Inside the rear cover of a servo motor, a 36 mm encoder has to be held on the shaft's axis, so that cover and encoder come off together; 30,000 a year are needed. The cover has a 60 mm bore and, at z = 0, three seats with M3 threads at radius 25 mm, 30, 150 and 270°; the encoder sits on the rear side with a 15 mm pilot 2 mm high and three M3 threads at radius 13.5 mm, 90, 210 and 330°, and a coupling 16 mm across ends 2.5 mm in front of the seats. A small socket for a sensor lead slides in from the rim at 180° to radius 26.5 mm, 7.9 mm wide between side grooves of 2.1 mm, fitters must see a 3 mm mark at radius 17 mm, 270°, to line up the coupling, and the air inside can pass 100 °C.

All the neighbours can be met by one flat piece, so it is stamped from DC01 strip in a single die, which also keeps pilot, screw holes and rim true to each other. It is tumbled to take off the burr and zinc plated against rust.

At 2 mm the plate is as thick as the encoder's pilot is high, fits the socket's grooves, and stays 0.5 mm clear of the coupling. Steel at that thickness is stiff enough for a light encoder on three screws.

The rim is 59.9 mm across and centres in the cover's 60 mm bore. The 15.1 mm hole centres the encoder. The six screw holes are 3.4 mm, so the screws only clamp. A notch 8 mm wide, open at the rim, takes the socket from the side, and the cover's wall then shuts it in. The mark is a plain 3 mm hole, punched with the rest.

CAD program (CadQuery, mm):

```python
"""Encoder plate. Here z = 0 is its front face and +Z points to the rear, so the cover's seats lie at z = 2."""

from math import cos, radians, sin
import cadquery as cq

CLEAR = {3: 3.4, 4: 4.5, 5: 5.5, 6: 6.6}
SENSOR_ANGLE = 180
CAP_BORE = 60
CARRIER_T = 2
CARRIER_R = 25
CARRIER_ANGLE = 30
ENCODER_PILOT = 15
ENCODER_R = 13.5
MARK_D, MARK_R, MARK_ANGLE = 3, 17, 270  # the mark by which fitters line up the coupling
PANEL_NOTCH_R = 24
PANEL_NOTCH_W = 8


def polar(r, angle):
    return r * cos(radians(angle)), r * sin(radians(angle))


def circle_of(r, count, start=0):
    return [polar(r, start + k * 360 / count) for k in range(count)]


CARRIER_SCREWS = circle_of(CARRIER_R, 3, CARRIER_ANGLE)
ENCODER_SCREWS = circle_of(ENCODER_R, 3, 90)
MARK = polar(MARK_R, MARK_ANGLE)

notch = (
    cq.Workplane("XY")
    .pushPoints([polar(PANEL_NOTCH_R + 4, SENSOR_ANGLE)])
    .slot2D(8 + PANEL_NOTCH_W, PANEL_NOTCH_W, SENSOR_ANGLE)
    .extrude(CARRIER_T)
)

plate = (
    cq.Workplane("XY")
    .circle(CAP_BORE / 2 - 0.05)
    .circle(ENCODER_PILOT / 2 + 0.05)
    .pushPoints(CARRIER_SCREWS + ENCODER_SCREWS)
    .circle(CLEAR[3] / 2)
    .pushPoints([MARK])
    .circle(MARK_D / 2)
    .extrude(CARRIER_T)
    .cut(notch)
)

result = plate
```
